Design the floor of a freezer's compressor bay, which also carries the two right-hand feet. Datum is the centre of the cabinet's underside; x is right, y is back.

- The bay's inner wall is at x = 221, the cabinet's side at 441.5, front and back at ±274. Foamed body lies left of the bay. The outer walls end in flanges turned inward at the underside, 30 mm wide at front and back and 15 mm at the side; the feet's threads must clear them.
- Cabinet: threads for 4.2 mm screws at x = 255 and 395, y = ±254.5.
- Compressor: 6.5 kg, four M6 bolts on 70 × 170 mm, centred on (320, -70).
- M8 feet: at y = -190 and 230, x yours to choose.
- M4 earth screws: (300, 195), (380, 195), (433.5, -60).
- Terminal block: two 4.2 mm tapping screws at (255, 107) and (255, 153).

One foot may carry 680 N on an uneven floor. The bay's thin walls need support from below. Keep within the cabinet's outline. Damp air; 100,000 a year.

One flat plate of 2 mm galvanised steel does all the jobs, about 250 × 547 mm. It starts at x = 190, so it reaches 31 mm under the foamed body. The bay's inner wall, its outer walls and both cabinet corners therefore stand on the plate, and the cabinet's weight doesn't hang on four screws.

The feet go at x = 415, only 26 mm inside the side wall. The wall's load then reaches the floor over a short lever, which keeps down the bending in a thin plate.

Holes are sized by their fastener: 6.6 mm for the compressor's bolts, 4.5 mm clear for the cabinet and earth screws, 3.3 mm pilots for the terminal block, and 11 mm for rivet nuts, since 2 mm can't hold an M8 thread.

With no folds, a compound die pierces and blanks it in one stroke. The coil's zinc deals with the damp.

The part in OpenSCAD (millimetres):

```openscad
// Compressor base. It reaches under the foamed body, the bay's three walls and both corners, which all stand on it.

$fn = 96;
eps = 0.01;

CAB_W = 883;
CAB_D = 549;
SHEET = 0.4;
BASE_FOOT_X = 415;  // the right feet stand close under the side wall
FOOT_YS = [-190, 230];
RIVET_NUT_D = 11;
BASE_X0 = 190;
BASE_T = 2;
BACK_Y = CAB_D / 2 - 3 * SHEET;
SILL_Y = CAB_D / 2 - 20;
STRIP_X = 325;  // nut strips behind the thin shell
STRIP_PITCH = 140;
BASE_FEET = [for (y = FOOT_YS) [BASE_FOOT_X, y]];
BASE_SCREWS = [for (side = [-1, 1], s = [-1, 1]) [STRIP_X + side * STRIP_PITCH / 2, s * SILL_Y]];
PILOT = 3.3;  // for tapping screws of 4.2
CLEAR = 4.5;  // the clear hole takes M4 too
CORD_STUD = [380, 195];
BAR_STUD = [300, 195];
SHELL_STUD = [CAB_W / 2 - 8, -60];
PUMP_X = 320;
PUMP_Y = -70;
PUMP_FEET = [70, 170];
BLOCK_AT = [255, 130];
MOUNTS = [for (i = [-1, 1], j = [-1, 1]) [PUMP_X + i * PUMP_FEET[0] / 2, PUMP_Y + j * PUMP_FEET[1] / 2]];
BLOCK_SCREWS = [for (s = [-1, 1]) [BLOCK_AT[0], BLOCK_AT[1] + s * 23]];

end = CAB_W / 2 - 3 * SHEET;
corner_r = 2;

module plate() {
    translate([BASE_X0, -BACK_Y, -BASE_T])
        linear_extrude(BASE_T)
            offset(r = corner_r) offset(delta = -corner_r)
                square([end - BASE_X0, 2 * BACK_Y]);
}

module holes(places, d) {
    for (p = places)
        translate([p[0], p[1], -BASE_T - eps])
            cylinder(d = d, h = BASE_T + 2 * eps);
}

difference() {
    plate();
    holes(concat(BASE_SCREWS, [CORD_STUD, BAR_STUD, SHELL_STUD]), CLEAR);
    holes(BLOCK_SCREWS, PILOT);
    holes(MOUNTS, 6.6);
    holes(BASE_FEET, RIVET_NUT_D);
}
```
